- Shares petrol from two pumps among six engines on a spray drone. Either pump alone must be able to feed all six.
- It hangs under a 4.76 shelf. Datum: the craft's centre, y rearward. The shelf has M4 threads at x ±36, y −204.
- Room: y −217 (screw heads) to −172 (edge of a window through which the engine hoses rise), 175 wide between the pump hoses, 40 deep.
- Pump hoses arrive from left and right on M8 barbs with 12 mm sealing washers. Engine hoses leave on six M5 barbs, 8 across flats with 9 mm washers and a 2 mm bore.
- 0.3 bar, about 0.5 L/min in all; vibration, rain.
- 60 a year.

One straight gallery with a pump at each end lets either pump reach every port. Drilled at 6.8 from both ends until the holes meet, it has 36 mm² of section against 19 mm² for all six barbs together. The ports thus see nearly the same pressure.

The block is 100 × 28 × 16. The 16 leaves 2 mm round the 12 mm washers on the end faces. The six M5 ports face the window, so the hoses run straight to it. Their 12 mm pitch leaves 2.8 mm between the barbs' hexagons.

Two 4.5 holes take screws up into the shelf. They lie 9 mm ahead of the gallery and leave about 3 mm of metal to it.

Aluminium 6061 withstands petrol and holds small threads well. At 60 a year the block is milled in two set-ups and drilled and tapped in a jig. No plugs are needed, because every fuel passage ends in a fitting.

The part in CadQuery (millimetres):

```python
"""Fuel manifold. Its origin is the middle of its underside, at x 0, y -196 from the craft's centre; Z points up to the shelf, whose underside is at z 16."""

import cadquery as cq

CLEAR = {2: 2.4, 3: 3.4, 4: 4.5, 5: 5.5, 6: 6.6}
CORE = {2: 1.6, 3: 2.5, 4: 3.3, 5: 4.2, 6: 5, 8: 6.8, 10: 8.5, 12: 10.2}
FUEL_MANIFOLD_SIZE = (100, 28, 16)
FUEL_GALLERY_Y = 1
FUEL_PORT_PITCH = 12
FUEL_MANIFOLD_BOLT = (36, -8)

FUEL_GALLERY_Z, FUEL_PORT_L = FUEL_MANIFOLD_SIZE[2] / 2, FUEL_MANIFOLD_SIZE[1] / 2 - FUEL_GALLERY_Y
FUEL_INLETS = (0, FUEL_GALLERY_Y, FUEL_GALLERY_Z)
FUEL_PORTS = (0, 0, FUEL_GALLERY_Z)

# A thread is drawn at its major diameter.
result = (
    cq.Workplane("XY")
    .box(*FUEL_MANIFOLD_SIZE, centered=(True, True, False))
    .edges("|Z")
    .fillet(1.5)
    .faces(">Y")
    .workplane(origin=FUEL_PORTS)
    .rarray(FUEL_PORT_PITCH, 1, 6, 1)
    .cboreHole(CORE[5], 5, 8.4, FUEL_PORT_L)
    .faces(">X")
    .workplane(origin=FUEL_INLETS)
    .cboreHole(CORE[8], 8, 12)
    .faces("<X")
    .workplane(origin=FUEL_INLETS)
    .hole(8, 12)
    .faces(">Z")
    .workplane(origin=(0, FUEL_MANIFOLD_BOLT[1], 0))
    .rarray(2 * FUEL_MANIFOLD_BOLT[0], 1, 2, 1)
    .hole(CLEAR[4])
)
```
